The holding brake of a servo motor holds the shaft through a friction disc, and this part links the two. The disc must turn with it and still float along the axis.

Datum is the shoulder on the shaft that the part is pushed against; sizes in millimetres toward the rear. The shaft's seat is 15.025 across. A 5 x 5 key lies in it from 1 to 11, and its top is 9.5 from the axis. The disc has a square hole, 20.1 across flats, its corners reaching 13.2 from the axis. It occupies 7.0 to 11.7 and comes on from the rear. At 12 begins a steel armature that does not turn and must never be touched. All round there is room to a radius of 16.

Torque reaches 2.3 N m with a new lining. Dry, up to about 100 °C. Yearly need: 100,000.

The square hole settles the form: a 20 mm square leaves 0.05 mm a side for the disc to float. It is turned from C45 bar with a 15 mm bore for a press fit, then milled and broached.

Only the rear 5 mm is square; the rest stays round at 25 mm. The square's corners end on the same 25 mm, inside the disc's corners. Its rear edges have 0.5 mm chamfers to lead the disc on. At 11 mm long, the hub stops 1 mm short of the armature.

The keyway is 9.8 mm deep from the axis. Under a flat, which lies 10 mm out, it would leave 0.2 mm of steel. The square is therefore turned by 45°, so that a corner stands over the key, with 2.7 mm in the middle and 1.3 mm at the keyway's corners.

At 2.3 N m the key sees 2.3 / 0.0075 = 310 N, about 31 MPa on its straight flank.

CAD program (build123d, mm):

```python
"""Brake hub."""

from build123d import *

LEAD_IN, EDGE_BREAK = 0.5, 0.3
HUB_SEAT_D = 15
KEY_B = 5
KEY_IN_HUB = 2.3
HUB_D = 25
HUB_L = 11
HUB_SQUARE = 20
HUB_SQUARE_L = 5
ON_FLOOR = (Align.CENTER, Align.CENTER, Align.MIN)


def outline(points, plane=Plane.XZ):
    """A closed polygon; on XZ its points are (radius, z), ready to revolve."""
    with BuildSketch(plane) as sketch:
        with BuildLine():
            Polyline(*points, close=True)
        make_face()
    return sketch.sketch


def ring_profile(bore, outside, length, edge=EDGE_BREAK):
    """Half section of a ring with its four edges broken."""
    a, b = bore / 2, outside / 2
    return [(a + edge, 0), (b - edge, 0), (b, edge), (b, length - edge), (b - edge, length), (a + edge, length), (a, length - edge), (a, edge)]


with BuildPart() as hub:
    revolve(outline(ring_profile(HUB_SEAT_D, HUB_D, HUB_L, LEAD_IN)), Axis.Z)
    with BuildPart(mode=Mode.INTERSECT) as square:
        Box(HUB_SQUARE, HUB_SQUARE, HUB_L, rotation=(0, 0, 45), align=ON_FLOOR)
        chamfer(square.edges().group_by(Axis.Z)[-1], LEAD_IN)
        Cylinder(HUB_D, HUB_L - HUB_SQUARE_L, align=ON_FLOOR)
    Box(HUB_SEAT_D / 2 + KEY_IN_HUB, KEY_B, HUB_L, align=(Align.MIN, Align.CENTER, Align.MIN), mode=Mode.SUBTRACT)

result = hub.part
```
